The saw's motor hangs in a cradle that tilts 90°. Your part joins the cradle's top plate to the plain pivot on the left; the drive is on the right. 60 a year.

Datum is the tilt axis. Angles count from level rearward, upward over the top, as the cradle turns. The top plate's underside is 65 mm above the axis and 230 mm long, centred. Your outer face is 8 mm from the fixed cheek; the motor comes within 36 mm of that face. The pivot is 35 mm, in a bush of 41 mm outside diameter.

A 25 mm stop pin sits at 76 mm radius and 30°. It may take 11.8 kN, 14.5 mm outside your face. Proximity switches in the cheek, at 80 mm radius and 169° and 261°, must change one degree past each end of tilt. Spray everywhere.

The switches settle the outline. The plate's front flank has to cross the 80 mm radius at 170° with the blade upright, so that it reaches 169° or 261° one degree past either end. A flank tangent to an eye of 60 mm radius and running up to a 220 mm wide top does exactly that. No separate switch flags are needed.

It is laser cut from 20 mm S235 plate and welded under the top plate. Facing after welding takes 0.5 mm a side and leaves 19 mm. Bush and stop pin are pressed in, so both holes are machined to size.

The stop pin sets the thickness. 11.8 kN / (25 x 19) is 25 MPa on average, but the overhang raises the pressure at the hole's mouth to about 210 MPa, under the 225 at which plate this thick yields. At least 11 mm of steel remains round that hole.

CAD program (CadQuery, mm):

```python
"""Left upright, drawn flat: z is the tilt axis, from mid-thickness; x points rearward, y up, and -z toward the fixed cheek."""

import math
import cadquery as cq

GRINDING = 0.5  # stock a side, faced off after welding
BUSH = 41
A_Z = 1020
SPINDLE_Z = 980
CRADLE_L = 230
CRADLE_T = 20 - 2 * GRINDING
UPRIGHT_R = 60
TILT_STOP = (25, 40)
TILT_STOP_R = 76
TILT_STOP_ANGLE = 30
MOTOR_FOOT = 105


def polar(r, angle):
    return r * math.cos(math.radians(angle)), r * math.sin(math.radians(angle))


CRADLE_Z = SPINDLE_Z + MOTOR_FOOT - A_Z


def touch(point, r, side):
    """Where a line from the point touches a circle about the origin, anticlockwise of it for side 1."""
    return polar(r, math.degrees(math.atan2(point[1], point[0]) + side * math.acos(r / math.hypot(*point))))


def lug_sketch(r, points, bore):
    """An eye about the origin that runs out to the points, given anticlockwise."""
    start, end = touch(points[0], r, -1), touch(points[-1], r, 1)
    lug = cq.Workplane("XY").moveTo(*start)
    for point in [*points, end]:
        lug = lug.lineTo(*point)
    return lug.tangentArcPoint(start, relative=False).close().moveTo(0, 0).circle(bore / 2)


def upright_sketch(bore):
    return lug_sketch(UPRIGHT_R, [(s * (CRADLE_L / 2 - 5), CRADLE_Z) for s in (1, -1)], bore)


plate = (
    upright_sketch(BUSH)
    .moveTo(*polar(TILT_STOP_R, TILT_STOP_ANGLE))
    .circle(TILT_STOP[0] / 2)
    .extrude(CRADLE_T / 2, both=True)
)

result = plate
```
